A gantry is steered by air pads on both flanks of one granite guide. The far row is fixed; this part holds the near row and must press it on with about 500 N a pad, and still with at least 350 N after heat has widened the gap by 0.18 mm. Heights count from the guide's top. The part hangs on a block whose side stands 25 mm out from the stone, with four M10 threads at 150 mm pitch, 47 mm up. Four pads, 100 x 50 x 20 mm, sit at 148 mm pitch, 40 mm down, on M12 x 1 studs that end 58 mm from the stone. A switch flag needs two M5 threads 109 mm down, one at the middle and one 148 mm to the side. Emergency stops push sideways with 1,800 N in all, and a carriage of the gantry that runs into its buffers pushes harder; neither must damage it. One per stage, 12 a year.

Separate springs would add play, so the plate itself is the spring. It is 25 mm thick 6061, and round each stud two slots and two pockets free a 30 mm boss on two leaves, each 45 mm long, 30 mm wide and 2.5 mm thick.

Together the two leaves give 710 N/mm. Turning the stud 0.7 mm past contact presses with 500 N and puts 180 MPa into the leaves, below the 275 MPa at which 6061-T6 yields. Losing 0.18 mm to heat costs 130 N, and 370 N stay.

An emergency stop brings 450 N a pad, less than the 500 N that the leaves are set to, so they bear it. For a run into the buffers, two M8 threads flank each boss, 36 mm from the stud. Set screws in them wait 0.1 mm behind the pad and take the rest of the blow once the leaves have given that much, at 0.8 mm and 205 MPa. Full thickness at the boss leaves 25 mm of thread for the stud. The plain side is milled first, and the leaves' pockets last, with that side flat on the table. The other way round, boss and leaves would give 0.14 mm under each 100 N of the cutter, and the leaves would come out too thick.

The model, in CadQuery:

```python
"""Sprung cheek. x = 0 is the face that lies on the block, and +x leads away from the stone; z = 0 is the lower edge, 120 under the guide's top."""

import cadquery as cq

PITCH = {3: 0.5, 4: 0.7, 5: 0.8, 6: 1, 8: 1.25, 10: 1.5, 12: 1.75, 16: 2}
CLEAR = {3: 3.4, 4: 4.5, 5: 5.5, 6: 6.6, 8: 9, 10: 11, 12: 13.5, 16: 17.5}  # ISO 273, medium
COUNTERBORE = {3: 6.5, 4: 8, 5: 10, 6: 11, 8: 15, 10: 18, 12: 20, 16: 26}  # DIN 974
TAP_DEPTH = {3: 8, 4: 10, 5: 13, 6: 15, 8: 20, 10: 25, 12: 28, 16: 36}


def grid(du, dv, nu=2, nv=2, u=0, v=0):
    return [(u + (i - (nu - 1) / 2) * du, v + (j - (nv - 1) / 2) * dv) for i in range(nu) for j in range(nv)]


def around(places, spots):
    """The spots, repeated about each place."""
    return [(u + du, v + dv) for u, v in places for du, dv in spots]


PAD_STUD = 12  # porous air bearings on ball studs
LEAF_W, LEAF_L, LEAF_T, LEAF_SLOT = 30, 45, 2.5, 12
PAD_STOP = 8
PAD_STOPS = grid(72, 0, 2, 1)
SADDLE_L = 560
CHEEK_T = 25
CHEEK_L = SADDLE_L
CHEEK_H = 182
CHEEK_BOLTS = grid(150, 0, 4, 1, v=167)
CHEEK_PADS = grid(148, 0, 4, 1, v=80)
ZONE_FLAG_BOLTS = grid(148, 0, 2, 1, -74, 11)


def flush(d):
    """The depth of a counterbore that hides a cap screw's head."""
    return d + 1


def tapped_holes(body, places, d):
    """Blind threads, drilled three pitches deeper."""
    depth = TAP_DEPTH[d]
    return body.pushPoints(places).cboreHole(d - PITCH[d], d, depth, depth + 3 * PITCH[d])


def sprung_seats(body, places, through):
    """Frees a boss round each stud, on two upright leaves; the threads for the pad's stop screws lie to either side."""
    slots = around(places, grid(LEAF_W + LEAF_SLOT, 0, 2, 1))
    leaves = around(places, grid(0, LEAF_W + LEAF_L, 1, 2))
    return (
        body.pushPoints(slots)
        .slot2D(LEAF_W + 2 * LEAF_L, LEAF_SLOT, 90)
        .cutBlind(-through)
        .pushPoints(leaves)
        .rect(LEAF_W + LEAF_SLOT, LEAF_L)
        .cutBlind(LEAF_T - through)
        .pushPoints(around(places, PAD_STOPS))
        .hole(PAD_STOP)
    )


def cheek_plate():
    return (
        cq.Workplane("YZ")
        .center(0, CHEEK_H / 2)
        .rect(CHEEK_L, CHEEK_H)
        .extrude(CHEEK_T)
        .edges("|X")
        .fillet(8)
        .copyWorkplane(cq.Workplane("YZ", origin=(CHEEK_T, 0, 0)))
        .pushPoints(CHEEK_BOLTS)
        .cboreHole(CLEAR[10], COUNTERBORE[10], flush(10))
        .pushPoints(CHEEK_PADS)
        .hole(PAD_STUD)
    )


cheek = cheek_plate()
cheek = sprung_seats(cheek, CHEEK_PADS, CHEEK_T)
cheek = tapped_holes(cheek, ZONE_FLAG_BOLTS, 5)

result = cheek
```
